- Armour-like pad over the right shoulder of a serving figure. It frames the place where the arm enters the body, and is there for looks.
- Datum: shoulder axis; y rearward and z up from it, x outward from the figure's centre plane, mm.
- Torso: a curved, formed shell, about x 190 beside the arm and falling inward above it. It has two 6.3 mm holes along x, at y ±75.2, z −6.6, for 6 x 12 dowels.
- Arm: fixed to a frame of its own, so it may lie up to 6 off its place against the torso; outside the torso it reaches 61 ahead, 50 behind and 54 above the axis, and runs on downward.
- Knocks from passers-by; wiped daily.
- Yearly need: 60.

A horseshoe suits an arm that leaves downward: a ring over the top, with two horns beside it. Its inner radius is 64, which leaves 10 above the arm, and the horns are 126 apart. From the axis upward, the arm stays within 57 of it as far out as x 234; lower down it reaches further ahead, but there the horns have fallen inward, so the pad clears it even when it lies 6 off. The outer radius is 87, and the pad stands out to x 234. From 24 above the axis downward, the outer face falls inward on a 100 mm arc, so the horns run out to points on the torso.

The back must fit a doubly curved shell and the front is rounded, so it is sintered in PA12 and painted; 60 a year would not repay a mould.

It is hollow with 2 mm walls. A closed floor follows the torso and gives the glue a broad face. Three 9 mm holes in that floor let the loose powder out and are hidden once it is bonded. Two 11 mm bosses hold the dowels, which place the pad while the glue sets.

The model, in build123d:

```python
"""Shoulder pad right.

The sizes below are upright, from the floor, with the shoulder axis at y 50, z 987. The finished pad lies in the coordinates of
the sloping deck that the torso stands on: the shoulder axis is at y 207.2, z 624.4, and the brief's z leans 14 degrees toward +y.
x points to the figure's left, so this pad lies at -x.
"""

import functools
import math
from build123d import *

THIN = 2  # walls and floor of the pad
BOND = 0.1  # glue line round the dowels; half of it lies between pad and torso
DRAFT = 2.5  # of the torso's two halves at their seam
SLOPE = 14
DECK_HEIGHT = 331  # at y = 0
TORSO = [(-95, 280, 215, 357, 167, 3.1, 2.2, 0), (-98, 420, 217, 480, 170, 3.1, 2.2, 0), (-106, 620, 222, 650, 176, 3.1, 2.2, 0), (-115, 800, 230, 810, 184, 3, 2.3, 0),
         (-121, 900, 236, 915, 191, 2.8, 2.3, 0), (-121, 965, 233, 990, 194, 2.6, 2.4, 0), (-115, 1012, 217, 1046, 191, 2.4, 2.4, 0), (-105, 1046, 188, 1083, 170, 2.3, 2.4, 0),
         (-88, 1070, 148, 1109, 135, 2.2, 2.3, 0), (-62, 1087, 110, 1124, 100, 2.2, 2.2, 0), (-22, 1105, 68, 1126, 52, 2, 2, 0), (13, 1116, 33, 1121, 12, 2, 2, 0)]
CHIN_HALF, CHIN_BLEND = 32, 34
SHOULDER_Z = 987
PAD_AT, PAD_INNER, PAD_OUTER, PAD_X = (50, SHOULDER_Z), 64, 87, 234  # shoulder pad
HORN_GAP, HORN_ARC, HORN_START = 126, 100, 1011  # its horns run out to points: their gap; radius and upper z of their fall to the torso
YOKE_PEG_X = 25
YOKE_PEG_Z = (1035, 1075)
YOKE_PEG_RISE = (18, 45)
PAD_DOWEL_TURNS, PAD_DOWEL_OUT, DOWEL_BOSS = (-5, 185), 5, 11  # dowels of the shoulder pads
DOWEL = (6, 12)
DECK = Plane(Location((0, 0, DECK_HEIGHT), (SLOPE, 0, 0)))


def ring_point(row, turn):
    """A point on the +x half of a ring; turn runs from 0 in front to pi behind."""
    fy, fz, ry, rz, half, front, rear, jut = row
    c, s = math.cos(turn), math.sin(turn)
    n = (front * (1 + c) + rear * (1 - c)) / 2
    r = (abs(c) ** n + abs(s) ** n) ** (-1 / n)
    x, reach = half * r * s, Vector(0, fy - ry, fz - rz) / 2
    lean = math.tan(math.radians(DRAFT)) * x / reach.length
    chin = min(max((CHIN_HALF + CHIN_BLEND - x) / CHIN_BLEND, 0), 1) * (c > 0)
    return Vector(x, (fy + ry) / 2 - jut * chin**2 * (3 - 2 * chin), (fz + rz) / 2) + reach * (r * c * (1 - lean))


def row_at(rows, place):
    """The ring at a place between rows (1.5 lies midway from the second to the third), on curves that never overshoot."""
    steps = [max(math.dist(a[:2], b[:2]), math.dist(a[2:4], b[2:4]), abs(a[4] - b[4])) for a, b in zip(rows, rows[1:])]
    rates = [[(v - u) / h for u, v in zip(a, b)] for a, b, h in zip(rows, rows[1:], steps)]
    slopes = [rates[0], *([2 * p * q / (p + q) if p * q > 0 else 0 for p, q in zip(a, b)] for a, b in zip(rates, rates[1:])), rates[-1]]
    k = min(max(int(place), 0), len(steps) - 1)
    t, h = place - k, steps[k]
    return [(1 + 2 * t) * (1 - t) ** 2 * a + t * (1 - t) ** 2 * h * p + t * t * (3 - 2 * t) * b + t * t * (t - 1) * h * q for a, b, p, q in zip(rows[k], rows[k + 1], slopes[k], slopes[k + 1])]


def rings(rows, inset):
    """The rings of a sculpted body, as points, moved inward square to its surface by inset."""
    places = []
    for k, (a, b) in enumerate(zip(rows, rows[1:])):
        count = min(max(round(max(math.dist(a[:2], b[:2]), math.dist(a[2:4], b[2:4])) / 16), 3), 6)
        places += [k + i / count for i in range(count)]
    count, step, out = 32 if rows[0][7] else 18, 1e-3, []
    for place in [*places, len(rows) - 1]:
        before, here, after = (row_at(rows, place + d) for d in (-step, 0, step))
        points = []
        for turn in (math.pi * (i + 0.5) / count for i in range(count)):
            outward = (ring_point(here, turn + step) - ring_point(here, turn - step)).cross(ring_point(after, turn) - ring_point(before, turn))
            points.append(ring_point(here, turn) - outward.normalized() * inset)
        if place in (0, len(rows) - 1):  # the end rings stay flat
            normal = Vector(0, here[3] - here[1], here[0] - here[2]).normalized()
            level = sum(p.dot(normal) for p in points) / count
            points = [p + normal * (level - p.dot(normal)) for p in points]
        whole = points + [Vector(-p.X, p.Y, p.Z) for p in reversed(points)]
        out.append(whole[count * 5 // 3:] + whole[:count * 5 // 3])
    return out


def skin(rows, inset=0, frame=Plane.XY):
    """The smooth solid through the rows, in the coordinates of frame."""
    sections = [[frame.to_local_coords(p) for p in ring] for ring in rings(rows, inset)]
    return Solid.make_loft([Wire([Edge.make_spline(ring, periodic=True, parameters=list(range(len(ring) + 1)))]) for ring in sections])


def cos(angle):
    return math.cos(math.radians(angle))


def sin(angle):
    return math.sin(math.radians(angle))


def pegs(frame, spots, d, low=-50, high=50):
    """Cylinders square to frame, for bosses and holes."""
    return [Solid.make_cylinder(d / 2, high - low, Plane(frame.from_local_coords((x, y, low)), frame.x_dir, frame.z_dir)) for x, y in spots]


@functools.cache
def torso(inset):
    return skin(TORSO, inset, DECK)


def on_deck(shape):
    return DECK.location.inverse() * shape


def on_torso(point, way):
    """Where the line through point along way leaves the torso, and the torso's normal there."""
    hits = (DECK.location * torso(0)).find_intersection_points(Axis(point, way))
    return max(hits, key=lambda hit: hit[0].dot(Vector(way)))


YOKE_WAYS = [(0, face * cos(rise), sin(rise)) for face, rise in zip((-1, 1), YOKE_PEG_RISE)]  # for two other covers of the torso; the pad does not use them


def on_pad(turn):
    """y and z on the middle of the shoulder pad."""
    middle = (PAD_INNER + PAD_OUTER) / 2
    return PAD_AT[0] + middle * cos(turn), PAD_AT[1] + middle * sin(turn)


@functools.cache
def peg_seats(side):
    """Where the pegs of two other covers (the first two seats, not used here) and the dowels of the shoulder pad enter that half of the torso."""
    yokes = [Plane(on_torso((side * YOKE_PEG_X, 0, z), (0, way[1], 0))[0], z_dir=way) for z, way in zip(YOKE_PEG_Z, YOKE_WAYS)]
    return yokes + [Plane(on_torso((0, *on_pad(turn)), (side, 0, 0))[0], z_dir=(side, 0, 0)) for turn in PAD_DOWEL_TURNS]


def hood(inset):
    """The shoulder pad as a full body: a ring about the shoulder whose horns run out downward."""
    with BuildPart() as part:
        with BuildSketch(Plane.XY.offset(PAD_AT[1])) as section:
            Polygon(*[(x, PAD_AT[0] + r) for x, r in [(120, PAD_INNER + inset), (PAD_X - inset, PAD_INNER + inset), (PAD_X - inset, PAD_OUTER - 6 - inset), (200, PAD_OUTER - inset), (120, PAD_OUTER - inset)]], align=None)
            fillet(section.vertices().filter_by(lambda v: abs(v.X - 200) < 1), 80 - inset)
            fillet(section.vertices().group_by(Axis.X)[-1].sort_by(Axis.Y)[-1], 11 - inset)
            fillet(section.vertices().group_by(Axis.X)[-1].sort_by(Axis.Y)[0], 4 - inset)
        revolve(axis=Axis((0, *PAD_AT), (1, 0, 0)))
        with BuildSketch(Plane.XZ):
            with Locations((PAD_X + 1 - HORN_ARC, HORN_START)):
                Circle(HORN_ARC - inset)
                Rectangle(2 * (HORN_ARC - inset), 200, align=(Align.CENTER, Align.MIN))
        extrude(amount=200, both=True, mode=Mode.INTERSECT)
        with BuildSketch(Plane.YZ):  # between the horns
            with Locations(PAD_AT):
                Rectangle(HORN_GAP + 2 * inset, 200, align=(Align.CENTER, Align.MAX))
        extrude(amount=PAD_X + 1, mode=Mode.SUBTRACT)
    return on_deck(part.part)


@functools.cache
def make_shoulder_pad_left():
    with BuildPart() as pad:
        add(hood(0))
        add(hood(THIN) - torso(-BOND / 2 - THIN), mode=Mode.SUBTRACT)  # leaves a floor to bond it by
        vents = pegs(Plane.YZ, [on_pad(turn) for turn in (20, 90, 160)], 9, 140, 196)  # let the powder out
        add([on_deck(vent) for vent in vents], mode=Mode.SUBTRACT)
        depth = DOWEL[1] - PAD_DOWEL_OUT
        add([on_deck(pegs(seat, [(0, 0)], DOWEL_BOSS, -4, depth + THIN)[0]) for seat in peg_seats(1)[2:]])
        add([on_deck(pegs(seat, [(0, 0)], DOWEL[0] + 2 * BOND, -5, depth)[0]) for seat in peg_seats(1)[2:]], mode=Mode.SUBTRACT)
        add(torso(-BOND / 2), mode=Mode.SUBTRACT)
    return pad.part


piece = make_shoulder_pad_left()

with BuildPart() as part:
    add(piece)
    mirror(about=Plane.YZ, mode=Mode.REPLACE)

result = part.part
```
